Each of these gears turns two legs of a walking toy, one on either face, half a turn apart. It meshes with a 16-tooth gear of module 1 whose axis is 18 mm away. Two plates enclose it, with inner faces 5.8 mm apart and outer faces 11 mm apart; each has a 16 mm round window on the gear's axis. Each leg's link turns on a crank pin 5 mm off the axis and runs just outside the plate. The pin has a plain 3.6 mm shank, 8.5 mm long, which a child pushes in from outside. Before that, a setting tool with straight 3.5 mm pegs must slip into the same places. It holds them on the line through both gears' axes, while a tooth of the 16-tooth gear points at this gear. With a foot held, the gear carries 91 mN m, which is 18 N at 5 mm. The toy lives indoors, and 400,000 gears are needed a year.

The links sweep across the gear's middle, so no axle can stick out there. The gear carries itself instead: a 15.8 mm drum on each face runs in the plate's window. With the gear centred, the drums end 0.1 mm proud of the plates, so a link meets the drum before the plate. But the gear can float 0.2 mm either way between the plates. One drum then lies 0.1 mm below its plate, and the link there may rub on the plate first.

The centre distance gives 20 teeth, and a tooth sees 91 / 10 = 9 N at stall. ABS carries that on a 5.4 mm face.

Two sockets sit opposite each other, 5 mm out, and go right through, so a pin can enter from either face. Each lies in line with a tooth gap, which takes the other gear's tooth when the setting tool is in. Three short ribs halfway down narrow each bore to 3.52 mm. They let the 3.5 mm setting pegs pass and crush on the 3.6 mm shanks.

Inside the drums the gear is hollowed to a 1.6 mm web, with bosses round the sockets. There are also a centre hole and two ringed holes. The injection mould parts on an end face of the teeth. The gate lies in a dimple on the drum's rim, because a link runs 0.2 mm away.

CAD program (CadQuery, mm):

```python
"""Crank gear. Its two sockets take the jig's pegs first, then a crank pin from either face."""

import math
import cadquery as cq

PLAY = 0.2  # running fits, taken off the shaft
FINE_PLAY = 0.1  # in bores that a ground core pin forms
CRUSH, CRUSH_W, CRUSH_L = 0.08, 0.4, 1.8  # on the diameter, and a rib's width and length
LEAD_IN = 0.3
DIMPLE_D = 1.6
DIMPLE_DEPTH = 0.3
DRAFT, FIT_DRAFT = 1, 0.5  # on walls, and on journals and bores
SLOPE, FIT_SLOPE = math.tan(math.radians(DRAFT)), math.tan(math.radians(FIT_DRAFT))
CRANK_R = 5
PLATE_IN = 2.9
DRUM_FACE = 5.6
PEG_D = 3.6
SIDE_MODULE = 1
CRANK_TEETH = 20
SIDE_GEAR_HALF, SIDE_WEB_T = PLATE_IN - PLAY, 1.6
WINDOW_D, DRUM_WALL, CRANK_BOSS_D = 16, 1.3, 5.9
LIGHT_HOLE_D, LIGHT_HOLE_R, CRANK_CENTRE_HOLE = 3, 4.2, 2
LIGHT_RING_D, CRANK_HUB_D, CRANK_RING_H = 5.2, 4.6, 0.7
PINION_TEETH = 8
SIDES = (-1, 1)


def polar(radius, degrees, centre=(0, 0)):
    return centre[0] + radius * math.cos(math.radians(degrees)), centre[1] + radius * math.sin(math.radians(degrees))


PRESSURE_ANGLE = math.radians(20)
THINNING = 0.1  # of a module on each tooth: backlash for moulded gears


def tooth_half_angle(module, teeth, shift, radius):
    """Half the angle that an involute tooth fills at that radius, in degrees."""
    roll = math.acos(min(module * teeth / 2 * math.cos(PRESSURE_ANGLE) / radius, 1))
    at_pitch = (math.pi / 2 + 2 * shift * math.tan(PRESSURE_ANGLE) - THINNING) / teeth
    return math.degrees(at_pitch + math.tan(PRESSURE_ANGLE) - PRESSURE_ANGLE - math.tan(roll) + roll)


def gear_radii(module, teeth, shift=0):
    """Root and tip; a pinion's tips are shortened to keep their land."""
    pitch = module * teeth / 2
    return pitch + module * (shift - 1.25), pitch + module * (shift + (0.85 if teeth == PINION_TEETH else 1))


def gear_outline(module, teeth, shift=0, gap_on_x=False):
    root, tip = gear_radii(module, teeth, shift)
    start = max(root, module * teeth / 2 * math.cos(PRESSURE_ANGLE))
    middle = (start + tip) / 2
    foot, waist, land = [tooth_half_angle(module, teeth, shift, r) for r in (start, middle, tip)]
    step = 360 / teeth
    outline = cq.Workplane("XY").moveTo(*polar(start, gap_on_x / 2 * step - foot))
    for k in range(teeth):
        axis = (k + gap_on_x / 2) * step
        outline = (
            outline.threePointArc(polar(middle, axis - waist), polar(tip, axis - land))
            .threePointArc(polar(tip, axis), polar(tip, axis + land))
            .threePointArc(polar(middle, axis + waist), polar(start, axis + foot))
            .threePointArc(polar(root, axis + step / 2), polar(start, axis + step - foot))  # a fully rounded root
        )
    return outline.close().val()


def side_teeth(teeth, gap_on_x=False):
    """A side gear's toothed ring; its draft runs one way, from the upper face, on which the mould parts."""
    outline = gear_outline(SIDE_MODULE, teeth, gap_on_x=gap_on_x)
    narrow = outline.offset2D(-2 * SIDE_GEAR_HALF * FIT_SLOPE, "intersection")[0]
    ring = cq.Solid.makeLoft(
        [
            outline.translate(cq.Vector(0, 0, SIDE_GEAR_HALF)),
            narrow.translate(cq.Vector(0, 0, -SIDE_GEAR_HALF)),
        ]
    )
    return cq.Workplane(obj=ring)


def post(d, height, slope=SLOPE):
    """A round boss or core that stands on z = 0 and narrows with the draft."""
    return cq.Workplane(obj=cq.Solid.makeCone(d / 2, d / 2 - height * slope, height))


def journal(d, length):
    """A running pin on z = 0, with the least draft and a lead-in."""
    return post(d, length, FIT_SLOPE).faces(">Z").edges().chamfer(LEAD_IN)


def press_hole(d, depth, rib_l=CRUSH_L):
    """The hole for a plain peg, down from z = 0: a lead-in, a drafted guide, and three crush ribs at the far end."""
    bore = d + FINE_PLAY
    far_end = cq.Workplane("XY", origin=(0, 0, -depth))
    ribs = (
        far_end.polarArray(bore / 2, 0, 360, 3)
        .rect(1, CRUSH_W)
        .extrude(rib_l)
        .cut(cq.Workplane("XY", origin=(0, 0, -depth)).circle((d - CRUSH) / 2).extrude(rib_l))
    )
    return (
        post(bore, depth, -FIT_SLOPE)
        .translate((0, 0, -depth))
        .union(mouth(bore + 2 * depth * FIT_SLOPE))
        .cut(ribs)
    )


def dimple():
    """The hollow round a pin gate, down from z = 0."""
    cone = cq.Solid.makeCone(DIMPLE_D / 2 - DIMPLE_DEPTH, DIMPLE_D / 2, DIMPLE_DEPTH)
    return cq.Workplane(obj=cone).translate((0, 0, -DIMPLE_DEPTH))


def mouth(d):
    """The lead-in of a hole that opens upward at z = 0."""
    cone = cq.Solid.makeCone(d / 2 - LEAD_IN, d / 2 + LEAD_IN, 2 * LEAD_IN)
    return cq.Workplane(obj=cone).translate((0, 0, -2 * LEAD_IN))


CRANK_GATE = polar((WINDOW_D - PLAY - DRUM_WALL - LEAD_IN) / 2, 90)

drum_d = WINDOW_D - PLAY
depth = DRUM_FACE - SIDE_WEB_T / 2
hollow = (
    post(drum_d - 2 * DRUM_WALL, depth)
    .rotate((0, 0, 0), (1, 0, 0), 180)
    .translate((0, 0, DRUM_FACE))
    .cut(post(CRANK_HUB_D, CRANK_RING_H).translate((0, 0, SIDE_WEB_T / 2)))
)
for side in SIDES:
    hollow = hollow.cut(post(CRANK_BOSS_D, depth).translate((side * CRANK_R, 0, SIDE_WEB_T / 2)))
    hollow = hollow.cut(post(LIGHT_RING_D, CRANK_RING_H).translate((0, side * LIGHT_HOLE_R, SIDE_WEB_T / 2)))
socket = press_hole(PEG_D, DRUM_FACE, CRUSH_L / 2).translate((CRANK_R, 0, DRUM_FACE))
hollow = hollow.union(socket).union(socket.rotate((0, 0, 0), (0, 0, 1), 180))

drum = journal(drum_d, DRUM_FACE - SIDE_GEAR_HALF).translate((0, 0, SIDE_GEAR_HALF))
holes = (
    cq.Workplane("XY")
    .circle(CRANK_CENTRE_HOLE / 2)
    .pushPoints([(0, side * LIGHT_HOLE_R) for side in SIDES])
    .circle(LIGHT_HOLE_D / 2)
    .extrude(DRUM_FACE, both=True)
)
gear = (
    side_teeth(CRANK_TEETH, gap_on_x=True)
    .union(drum)
    .union(drum.mirror("XY"))
    .cut(hollow)
    .cut(hollow.rotate((0, 0, 0), (1, 0, 0), 180))
    .cut(holes)
    .cut(dimple().translate((*CRANK_GATE, DRUM_FACE)))
)

result = gear
```
